- The bone between knuckle and middle joint in a prosthetic middle finger.
- Datum: knuckle pin; x to the fingertip, z to the palm side. The second pin is at x 33.
- At the knuckle, the palm has a tongue 7 mm wide with a 5 mm end radius, and a shoulder 8.2 mm from the pin.
- At x 33, the next link has a tongue 7 mm wide with a 4.5 mm end radius on the palm side, and a shoulder 7.95 mm from the pin. On the back the tongue's end is square, also 4.5 mm from the pin, and runs right out to the skin.
- Both tongues run free on 3 × 16 mm spring pins, which must stay put in this piece.
- Each joint bends 0 to 90° toward the palm and stops at straight.
- Two 0.8 mm lines pass through at z ±3.8; the palm-side one pulls up to 83 N.
- A separate cover goes on the back.
- 30 a year.

Both neighbours bring tongues, so this link has a fork at each end, with slots 7.6 mm wide. The link is 15.8 mm wide at the knuckle, which leaves cheeks of about 4 mm. The palm-side line draws each joint together with 83 N, which puts 83 / (2 × 3 × 4) = 3.5 MPa on each cheek: no trouble for ABS.

The pin holes are drilled to 3.0 mm, so that the spring pins grip. The ends of the cheeks are round on the palm side, to let the joints bend, and square on the back, where they meet the shoulders at straight.

Between the slots, the lines run in 2 mm channels. The closing line's mouths are rounded to 2.5 mm, since it bears there in a bent finger.

The back is cut flat, 0.8 mm deep, for gluing on the cover. It is also the face that the link is printed on. A shallow groove runs round the middle.

The part in CadQuery (millimetres):

```python
"""Middle finger first link."""

import math
import cadquery as cq

GAP = 0.3  # between printed faces that run past each other
LEAD_IN = 0.5  # chamfer where one piece enters another
FAR = 90  # reach of a cutter that passes right through
CHANNEL_D = 2
MOUTH_R = 2.5
links = (33, 22, 27)
widths = (15.8, 15.5, 14)
heights = (16, 15.5, 14)
tongue, tip_d, tip_l = 7, 13.5, 16
PIN_D = 3
TONGUE_R = 4.5
KNUCKLE_SLOT = 7.5
SLIT_W = 2.3
LINE_Z = 3.8
BACK_FLAT = 0.8
LINK_SEAM_W = 0.6
LINK_SEAM_DEPTH = 0.3
LINK_TAB_W = 6
LINK_TAB_START = 9.5

stations = [sum(links[:k]) for k in range(len(links) + 1)]  # x of each pin, then of the tip
cap_start = stations[-1] - tip_l


def block(x0=-4 * FAR, x1=4 * FAR, y0=-FAR, y1=FAR, z0=-FAR, z1=FAR):
    return cq.Workplane("XY").box(x1 - x0, y1 - y0, z1 - z0, centered=False).translate((x0, y0, z0))


def lead_in(d, mouth, inward):
    """The chamfer at the mouth of a bore."""
    start = cq.Vector(*mouth) - cq.Vector(*inward) * (LEAD_IN / 2)
    return cq.Solid.makeCone(d / 2 + 1.5 * LEAD_IN, d / 2 - LEAD_IN, 2.5 * LEAD_IN, start, cq.Vector(*inward))


def polar(r, angle):
    return r * math.cos(math.radians(angle)), r * math.sin(math.radians(angle))


def section(x, y0, y1, z0, z1, n, mid, start=180):
    """The outline across x: widest at the height mid; n is 2 for an ellipse and more for a fuller one."""
    points = []
    for k in range(24):
        up, across = polar(1, start + 15 * k)
        r = (abs(up) ** n + abs(across) ** n) ** (-1 / n)
        points.append(cq.Vector(x, (y0 + y1) / 2 + r * across * (y1 - y0) / 2, mid + r * up * (z1 - mid if up > 0 else mid - z0)))
    return cq.Wire.assembleEdges([cq.Edge.makeSpline(points, periodic=True, parameters=list(range(25)))])


def row_at(rows, x):
    """The row at x, on smooth curves through the given rows, which run straight on past the ends."""
    rates = [[(v - u) / (b[0] - a[0]) for u, v in zip(a, b)] for a, b in zip(rows, rows[1:])]
    slopes = [rates[0], *([2 * p * q / (p + q) if p * q > 0 else 0 for p, q in zip(a, b)] for a, b in zip(rates, rates[1:])), rates[-1]]
    k = sum(r[0] <= x for r in rows) - 1
    if not 0 <= k < len(rates):
        k = max(k, 0)
        return [v + p * (x - rows[k][0]) for v, p in zip(rows[k], slopes[k])]
    h = rows[k + 1][0] - rows[k][0]
    t = (x - rows[k][0]) / h
    return [(1 + 2 * t) * (1 - t) ** 2 * a + t * (1 - t) ** 2 * h * p + t * t * (3 - 2 * t) * b + t * t * (t - 1) * h * q
            for a, b, p, q in zip(rows[k], rows[k + 1], slopes[k], slopes[k + 1])]


def inset(row, wall):
    return (row[0], row[1] + wall, row[2] - wall, row[3] + wall, row[4] - wall, *row[5:])


def lofted(rows, start, end, count, wall=0):
    sections = [section(*inset(row_at(rows, start + (end - start) * k / (count - 1)), wall)) for k in range(count)]
    return cq.Workplane(obj=cq.Solid.makeLoft(sections))


def digit_skin(wall=0):
    def row(x, w, h, n):
        return (x, -w / 2, w / 2, -h / 2, h / 2, n, 0)

    rows = [row(-12, widths[0], heights[0], 2.6), *(row(x, w, h, 2.6 - 0.1 * k) for k, (x, w, h) in enumerate(zip(stations, widths, heights)))]
    rows += [row(cap_start + extra, tip_d, tip_d, 2) for extra in (0, 4)]
    return lofted(rows, -12, cap_start + 3, 12, wall)


def round_end(x, r, way, reach=FAR / 3):
    """All that lies beyond an end about the pin at x: round on the palm side, and square on the back, where it stops the joint."""
    return (
        cq.Workplane("XZ")
        .moveTo(x + way * r, -reach)
        .lineTo(x + way * r, 0)
        .threePointArc((x + way * r * math.sqrt(0.5), r * math.sqrt(0.5)), (x, r))
        .lineTo(x, reach)
        .lineTo(x + way * FAR, reach)
        .lineTo(x + way * FAR, -reach)
        .close()
        .extrude(FAR / 3, both=True)
    )


def pin_hole(x, d):
    return cq.Workplane("XZ").center(x, 0).circle(d / 2).extrude(FAR / 3, both=True)


def line_mouth(x, way, z=LINE_Z):
    """The rounded roof over which a closing line leaves its channel at x, toward way, when the joint is bent."""
    def roof(angle):
        return (x + way * (polar(MOUTH_R, angle)[1] - polar(MOUTH_R, 45)[1]),
                z + CHANNEL_D / 2 + 0.05 + MOUTH_R - polar(MOUTH_R, angle)[0])

    return (
        cq.Workplane("XZ")
        .moveTo(x + way * GAP, z)
        .lineTo(roof(0)[0], z)
        .lineTo(*roof(0))
        .threePointArc(roof(22.5), roof(45))
        .lineTo(x + way * GAP, roof(45)[1] + GAP)
        .close()
        .extrude(SLIT_W / 2 - 0.05, both=True)
    )


def fork_cuts(k, way, floor):
    x, half, skin = stations[k], tongue / 2 + GAP, widths[k] / 2
    mouths = [lead_in(PIN_D, (x, side * skin, 0), (0, -side, 0)) for side in (-1, 1)]
    slot = block(*sorted((x - way * floor, x + way * FAR)), -half, half)
    return [round_end(x, heights[k] / 2 + 0.05, way), slot, line_mouth(x - way * floor, way), pin_hole(x, PIN_D), *mouths]


def line_channels(start, end):
    return (
        cq.Workplane("YZ", origin=(start, 0, 0))
        .pushPoints([(0, -LINE_Z), (0, LINE_Z)])
        .circle(CHANNEL_D / 2)
        .extrude(end - start)
    )


def link_seam():
    """Round the middle of a first link, and round the tab on its palm side."""
    x, w, half = (KNUCKLE_SLOT + stations[1] - TONGUE_R) / 2, LINK_SEAM_W / 2, LINK_TAB_W / 2
    return (
        block(x - w, x + w)
        .union(block(LINK_TAB_START - w, x, -half - w, half + w, 0))
        .cut(block(LINK_TAB_START + w, x - w, w - half, half - w, 0))
        .cut(digit_skin(LINK_SEAM_DEPTH))
    )


link = digit_skin()
for cut in (*fork_cuts(0, -1, KNUCKLE_SLOT), *fork_cuts(1, 1, TONGUE_R + GAP), line_channels(0, stations[1]), link_seam()):
    link = link.cut(cut)

back_flat = BACK_FLAT - heights[0] / 2
result = link.cut(block(z1=back_flat))
```
